The main brush of a robot vacuum is a roller with bristles and rubber fins. Design the body that carries them.

- Two end plugs are glued in. Their spigots are 13.5 long and taper from 14.9 to 14.6; their flanges bear on the body's ends, 129.6 apart.
- 88 bristle tufts, 2.56 across and about 14 long, are driven in 3.2 deep with a staple. Their tips run on a circle of 44.
- Four rubber fins are moulded on as melt before the tufts go in, in one piece with a collar round each end of the body, 25 across and 2.4 wide. They must not peel off, even if the rubber doesn't bond.
- Four rows of tufts alternate with the four fins. All run as a V that sweeps 54° from the middle to each end.
- 1,250 rpm; 0.04 N m running, 0.15 N m at a jam.
- 60,000 needed a year.

With tips on 44, a body of 22 leaves the bristles 11 mm free to bend. Torque hardly matters: 0.15 N m stresses such a tube by about 0.1 MPa, so plain ABS will do.

The tufts settle the wall. They go 3.2 deep, and a bore of 15 leaves 3.5 at the ends. The bore narrows inward by 0.6° a side, which draws the two long cores and matches the plugs' taper. A 2 mm web remains in the middle.

The fins must hold by shape, so the melt fills 24 keys under them. Keys in straight holes would stop a fin from sliding but not from lifting, and the collars hold only its ends: if the rubber doesn't bond, the 125 mm between them could peel off. So each key fills two blind holes of 2.5 that cross 0.3 under the surface and lean 35° toward either end of the body. They run 2 past the crossing, which leaves about 1 mm of the wall. The key is 4.3 wide under a neck of 3.05 and can't pull out. The 88 tuft holes are also 2.5, which grips the 2.56 bundles, and go right through the wall.

These 136 holes point all round the body, so coring them would need slides on every side. They are drilled in an indexing jig after moulding, with one drill size; for the crossed key holes the jig also tilts the body 35° either way.

The model, in FreeCAD:

```python
"""Roller core."""

from math import radians, tan
import FreeCAD as App
import Part
from FreeCAD import Vector

RIB_DRAFT = 0.6
CORE_D = 22
CORE_HALF = 64.8
ROWS, ROW_TWIST, ROW_TUFTS = 4, 54, 11
CORE_HOLE, FIN_KEYS, FIN_KEY_DEPTH = 2.5, (8, 30, 52), 2
KEY_LEAN, KEY_NECK = 35, 0.3  # a key's two holes lean toward the body's ends, and cross that far under its surface
PLUG_D = 15

X, Z = Vector(1, 0, 0), Vector(0, 0, 1)


def pocket(d, z0, z1, draft=RIB_DRAFT):
    """A round pocket that is d wide at z0 and narrows by the draft toward z1."""
    depth = abs(z1 - z0)
    return Part.makeCone(d / 2, d / 2 - depth * tan(radians(draft)), depth, Vector(0, 0, z0), Vector(0, 0, z1 - z0))


def spin(*profile):
    """A profile of (radius, height), revolved about Z."""
    points = [Vector(r, 0, z) for r, z in profile]
    return Part.Face(Part.makePolygon(points + points[:1])).revolve(Vector(0, 0, 0), Z, 360)


def radial(angle):
    """The rotation that faces outward at that angle: its x runs round the body, its y up."""
    return App.Rotation(Z, angle + 90) * App.Rotation(X, 90)


def on_chevron(turn, z):
    """A place on a row that sweeps back from the roller's middle to both ends; its z points outward."""
    return App.Placement(Vector(0, 0, z), radial(turn + ROW_TWIST * (0.5 - abs(z) / CORE_HALF)))


FIN_TURNS = [360 * (k + 0.5) / ROWS for k in range(ROWS)]
KEY_PLACES = [on_chevron(turn, way * z) for turn in FIN_TURNS for z in FIN_KEYS for way in (1, -1)]
ROW_PLACES = [on_chevron(turn + 180 / ROWS, way * (k + 0.5) * 5.75) for turn in FIN_TURNS for k in range(ROW_TUFTS) for way in (1, -1)]


def fin_keys():
    """Blind drilled holes under the fins, crossed in pairs so that the melt that fills them can't lift out."""
    r, floor = CORE_HOLE / 2, -FIN_KEY_DEPTH  # heights are from the crossing
    hole = spin((0, floor - 0.6 * r), (r, floor), (r, -floor), (0, -floor))
    origin = Vector(0, 0, 0)
    crossed = hole.rotated(origin, X, KEY_LEAN).fuse(hole.rotated(origin, X, -KEY_LEAN))
    crossed.translate(Vector(0, 0, CORE_D / 2 - KEY_NECK))
    return [crossed.transformed(place.toMatrix()) for place in KEY_PLACES]


drilled = True

core = Part.makeCylinder(CORE_D / 2, 2 * CORE_HALF, Vector(0, 0, -CORE_HALF))
core = core.cut([pocket(PLUG_D, way * CORE_HALF, way) for way in (1, -1)])
if drilled:
    row_hole = Part.makeCylinder(CORE_HOLE / 2, CORE_D - 5, Vector(0, 0, 5))
    core = core.cut([*fin_keys(), *[row_hole.transformed(place.toMatrix()) for place in ROW_PLACES]])

result = core
Part.show(result)
```
